- Presses one leg of a soft pump tube against its channel wall; a fingertip draws it back.
- Datum: the channel's outer wall, its floor, and the middle height of the holder's pocket, mm.
- The channel is 9 wide and 18 deep, with a cover over it. Tubes are 2.3 to 9.6 outside, with their axis 7 above the floor, and are laid in from the front.
- The pocket is 16.3 high, with corners of 3.2 radius, and ends 39 from the wall.
- A shoulder screw, Ø4 × 12 with a Ø7 head 3 high, stands on the floor 14.5 from the wall and 3.8 above the middle. It guides the holder and limits its travel.
- A Ø5 spring pushes from the pocket's end, 7.8 above the floor and 2.4 below the middle: about 4 N at 27.1 long, with 6.3 tube.
- The opposite leg has the same layout turned half round.
- Wiped with 70 % ethanol. 600 a year.

Acetal slides without grease and stands ethanol. At 600 a year a mould does not pay, so I mill it from plate, with flat sides for the vise.

The body is 28 × 16 × 11.8 mm, long enough to guide well in the pocket. A 90° vee, 1.5 mm deep, runs across the nose and centres the tube. In front of it a 30° ramp lets a tube of up to 6.3 mm, pushed in from the front, move the holder aside. Thicker tube meets the horn's edge, 5.9 mm from the wall, and the thickest would jam there, so for these the fingertip draws the holder back first.

A slot 4.2 mm wide gives 8.3 mm of travel on the shoulder screw. Forwards, the vee closes on tube of 1.9 mm; backwards, the nose leaves the channel altogether. The body is 0.2 mm thinner than the shoulder is long, so the screw never clamps it.

The spring sits in a 5.3 mm bore, open at the back and ending 6 mm behind the nose. A horn and a tab rise from the face, and the fingertip goes between them. The same piece, turned half round, serves both legs.

The model, in build123d:

```python
"""Tube holder. About the middle of its nose, whose vee opens toward x. A fingertip lies between the horn and the tab.

y points to the channel's floor, and z up. The channel, TUBE_X, TUBE_Y, NOSE_X and HOLDER_SCREW_X are
measured from the pump's middle and the cover's front, where the outer wall is at x = 30 and the floor at y = 21.
"""

from math import radians, sqrt, tan
from build123d import *

PLATE_T = 3
TUBE_BORE, TUBE_WALL, TUBE_Y = 3.1, 1.6, 14  # size 16 pump tube
TUBE_R = TUBE_BORE / 2 + TUBE_WALL
CORNER_R = 3.2
CHANNEL_XS, CHANNEL_Y = (21, 30), 21
TUBE_X = CHANNEL_XS[1] - TUBE_R
HOLDER_H = 16
HOLDER_L = 28
HOLDER_FRONT, HOLDER_FACE, HOLDER_BACK = (y - TUBE_Y for y in (PLATE_T + 0.3, CHANNEL_Y - 11.9, CHANNEL_Y - 0.1))
VEE_DEPTH, RAMP_Y, RAMP_ANGLE, HORN_W, THUMB_XS, HORN_TOP = 1.5, -1.8, 30, 6, (-19.5, -16.5), -0.5
NOSE_X = TUBE_X - sqrt(TUBE_R**2 - VEE_DEPTH**2)
HOLDER_RANGE = (-5.2, 3.1)  # the vee shuts on tube of 1.9 outside, and draws back out of the channel
HOLDER_SCREW_X, HOLDER_SCREW_Z, HOLDER_SHOULDER = 15.5, 3.8, (4, 12)
HOLDER_SPRING_D = 5
HOLDER_SPRING_SEAT = 6
HOLDER_SPRING_Y = -0.8
HOLDER_SPRING_Z = -2.4
LEFT = (-1, 0, 0)
RIGHT = (1, 0, 0)
UP = (0, 0, 1)
ON_BASE = (Align.CENTER, Align.CENTER, Align.MIN)


def at(x, y, z, way=UP):
    """A place whose z points the given way."""
    return Location(Plane((x, y, z), x_dir=UP if way[2] == 0 else RIGHT, z_dir=way))


def front(y):
    return Plane.XZ.offset(-y)


def span(xs, ys, radius=0, mode=Mode.ADD):
    """A rectangle between two pairs of limits."""
    with Locations((sum(xs) / 2, sum(ys) / 2)):
        size = abs(xs[1] - xs[0]), abs(ys[1] - ys[0])
        return RectangleRounded(*size, radius, mode=mode) if radius else Rectangle(*size, mode=mode)


def drill(places, d, depth):
    with Locations(*places):
        Cylinder(d / 2, depth, align=ON_BASE, mode=Mode.SUBTRACT)


half, ramp = HOLDER_H / 2, (RAMP_Y - HOLDER_FRONT) * tan(radians(RAMP_ANGLE))
with BuildPart() as holder:
    with BuildSketch(front(HOLDER_FACE)) as outline:
        span((-HOLDER_L, 0), (-half, half))
        fillet(outline.vertices().group_by(Axis.X)[0], CORNER_R)
        with Locations((HOLDER_SCREW_X - NOSE_X + sum(HOLDER_RANGE) / 2, HOLDER_SCREW_Z)):
            SlotCenterToCenter(HOLDER_RANGE[1] - HOLDER_RANGE[0] - 0.2, HOLDER_SHOULDER[0] + 0.2, mode=Mode.SUBTRACT)
    extrude(amount=HOLDER_FACE - HOLDER_BACK)
    with BuildSketch(front(HOLDER_FACE)):
        span((-HORN_W, 0), (-half, HORN_TOP))
        span(THUMB_XS, (-half, HORN_TOP), 1)
    extrude(amount=HOLDER_FACE - HOLDER_FRONT)
    with BuildSketch():
        Polygon((-VEE_DEPTH, 0), (0, -VEE_DEPTH), (0, VEE_DEPTH), align=None)
        Polygon((-ramp, HOLDER_FRONT), (0, HOLDER_FRONT), (0, RAMP_Y), align=None)  # lead-in
    extrude(amount=half, both=True, mode=Mode.SUBTRACT)
    drill([at(-HOLDER_SPRING_SEAT, HOLDER_SPRING_Y, HOLDER_SPRING_Z, LEFT)], HOLDER_SPRING_D + 0.3, HOLDER_L)

result = holder.part
```
